Design the hand lever that locks the folding joint of a drone's arm. Origin: middle of the closed joint faces; x runs outward along the arm, z is vertical.

- Pivot: a 5 mm pin at x = 3, y = −38, turning in a barrel on the outer half, 30 mm high, with a 0.5 mm washer at each end.
- Tooth on the inner half: x = −8.5 to −3.5, out to y = −42.5, 24 mm high. Its outer back corner is bevelled, from x = −8.5 at y = −40 to x = −7.7 at the tip, to let the lever swing past. An adjustable screw points backward from it, with a flat 2.5 mm tip at x = −9, y = −38.25.
- Edges of both halves: y = −30.
- Behind the joint, a screw head reaches y = −34.
- A sprung catch, 10 mm wide, hooks over the lever at x = −50, y = −43.

Rotor thrust asks the lever to hold 530 N. A hand should need about 50 N. It swings 90°. Outdoors, wet; 900 a year.

The lever must pull behind the tooth and stay shut by itself, so it works over centre. The rim of the screw's tip lies at y = −39.5, 1.5 mm past the pin's line. With horns about 80 mm from the pin, 50 N of effort gives about 1 kN at friction of 0.15, against the 530 N asked.

Seen along the pin, its profile is constant, so it is sawn from a 6061-T6 extrusion, 60 mm long, and milled to outline. A 31.2 mm window takes barrel and washers and clears the tooth by 3.6 mm on each side. Aluminium would dent under the screw, so a 5.1 mm hole, 5 mm deep, takes a hardened anvil. The pin hole is 4.98 mm, a press fit.

The grip is 3.5 mm thick and passes outside the screw head. It splits into two horns at x = −50, where the catch hooks in. A heel 8 mm from the pin meets the outer half's edge at 90°. Shallow grooves help wet fingers.

The model, in build123d:

```python
"""Latch lever."""

from build123d import *

LEAF_T = 9
LEAF_LATCH_Y = -30
LATCH_AT = (3, -38)
LATCH_PIN_D = 5
ANVIL_L = 5
ANVIL_HOLE = 5.1
CROTCH_X = -50
LEVER_H, LEVER_GAP, LEVER_EYE_R, GRIP_Y = 60, 31.2, 7.5, -42
GRIP_XS, GRIP_ZS, GROOVE_W, GROOVE_DEPTH = [-22, -27, -32, -37, -42], [-15, -9, -3, 3, 9, 15], 0.794, 0.4


def rounded_outline(corners, plane=Plane.XY):
    """A polygon of (u, v) or (u, v, corner radius)."""
    with BuildSketch(plane) as outline:
        Polygon(*[c[:2] for c in corners], align=None)
        for u, v, radius in [c for c in corners if len(c) > 2 and c[2]]:
            fillet(outline.vertices().sort_by_distance((u, v, 0))[0], radius)
    return outline.sketch


def lever_section():
    """The lever as it is extruded, lying shut; the heel behind its eye stops it when open."""
    (x, y), reach = LATCH_AT, LEAF_LATCH_Y - LATCH_AT[1]
    with BuildSketch() as section:
        add(rounded_outline([(x, y + LEVER_EYE_R), (-3, LEAF_LATCH_Y), (-14, LEAF_LATCH_Y, 4), (-22, -38.5, 10), (-49, -38.5, 20), (-63, -43.5, 12), (-75, -36.5, 0.8),
                             (-77, -39, 0.8), (-64, -47, 15), (-49, GRIP_Y, 15), (-17, GRIP_Y, 15), (-6, y - LEVER_EYE_R, 15), (x + reach, y - LEVER_EYE_R, 3), (x + reach, y - 1), (x + 4, y + 2)]))
        with Locations(LATCH_AT):
            Circle(LEVER_EYE_R)
    return section.sketch


def lever_face():
    """Seen from the side: a waist, two horns, and the window that drops over the tooth."""
    half = [(-LEAF_T, LEVER_GAP / 2, 2.2), (14, LEVER_GAP / 2), (14, LEVER_H / 2), (-25, LEVER_H / 2, 25), (-43, 19, 30), (-62, 23.5, 30), (-80, 23), (-80, 20), (-63, 19, 14), (CROTCH_X, 9, 14)]
    return rounded_outline([*half, *[(c[0], -c[1], *c[2:]) for c in reversed(half)]], Plane.XZ)


GRIP_LINES = [((x, -17), (x, 17)) for x in GRIP_XS] + [((GRIP_XS[0] + 2, z), (GRIP_XS[-1] - 4, z)) for z in GRIP_ZS]

with BuildPart() as lever:
    extrude(lever_section(), LEVER_H / 2, dir=(0, 0, 1), both=True)
    extrude(lever_face(), 60, dir=(0, -1, 0), mode=Mode.INTERSECT)
    with BuildSketch(Plane.XZ.offset(-GRIP_Y)):
        for a, b in GRIP_LINES:
            middle = (Vector(a) + Vector(b)) / 2
            SlotCenterPoint(middle, b, GROOVE_W)
    extrude(amount=GROOVE_DEPTH, both=True, mode=Mode.SUBTRACT)
    with Locations((*LATCH_AT, 0)):
        Cylinder(LATCH_PIN_D / 2 - 0.01, LEVER_H, mode=Mode.SUBTRACT)
    with Locations(Plane.YZ.offset(-LEAF_T)):
        with Locations((LATCH_AT[1], 0)):
            Hole(ANVIL_HOLE / 2, ANVIL_L)

result = lever.part
```
